- Stiffens the floor of a 217 kg cleaning robot lengthwise and carries its front castor. One stands on each side, 64.5 mm from the middle.
- Datum: z up from the floor, y rearward.
- Above: a 4 mm base plate, underside at z 201. Around y −142, openings leave it only a strip about 50 mm wide here.
- Below, in front: the castor plate, top at z 133, from y −418 to −256.
- A 2 mm scanner guard lies at z 143 to 145, from y −361 to −299. The scanner above it needs a free view ahead of y −290.
- Two upright 12 mm rods are fixed to its outer face at y −282.5 and −17.5, reaching up to z 201.
- Load: 550 N upward from the castor, as far forward as y −364.
- Indoors, wet. 600 a year.

The base plate is weakest beside its openings, so this is a rib on edge right there: 5 mm S235, laser-cut, welded under the plate and coated with it. Four tabs of 24 mm locate it without a jig.

The rib is 26 mm deep. At y −142 the castor's moment is 550 × 222 = 122 N m. Rib and 50 mm strip together have a section modulus of about 1,145 mm³, so the stress is 107 MPa, under half of yield.

Ahead of y −205 the lower edge slopes down to the castor plate at z 133 and meets it over 96 mm. The toe under the scanner guard can be only 10 mm high; there the castor plate, welded to both keels, carries the bending. The full height starts at y −285, behind the scanner's free view, and gives the front rod a long face to be welded to.

The part in build123d (millimetres):

```python
"""Keel."""

from build123d import *

BODY_Z = 205  # lower edge of the body, top of the base plate


def rounded(points, radius):
    """A polygon with one radius, or one for each corner."""
    radii = radius if isinstance(radius, (list, tuple)) else [radius] * len(points)
    with BuildSketch() as outline:
        Polygon(*points, align=None)
        for point, r in zip(points, radii):
            if r:
                fillet(outline.vertices().sort_by_distance((*point, 0))[0], r)
    face = outline.face()
    return face if face.normal_at().Z > 0 else -face


BASE_T = 4
UNDER_Z = BODY_Z - BASE_T
TAB = 24
KEEL_T = 5
KEEL_Z = 175
KEEL_TABS = (-255, -40, 90, 225)
CASTOR_H = 125
CASTOR_PLATE_T = 8
GUARD_Z = 145
GUARD_T = 2


def tabs(points):
    with Locations(*points):
        Rectangle(TAB, 2 * (BASE_T - 1))


toe = CASTOR_H + CASTOR_PLATE_T
with BuildPart() as keel:
    with BuildSketch(Plane.YZ):
        add(rounded([(-352, toe), (-256, toe), (-205, KEEL_Z), (235, KEEL_Z), (262, 192), (262, UNDER_Z), (-285, UNDER_Z), (-285, GUARD_Z - GUARD_T), (-352, GUARD_Z - GUARD_T)], [0, 0, 30, 20, 0, 0, 0, 12, 0]))
        tabs([(y, UNDER_Z) for y in KEEL_TABS])
    extrude(amount=KEEL_T / 2, both=True)

result = keel.part
```
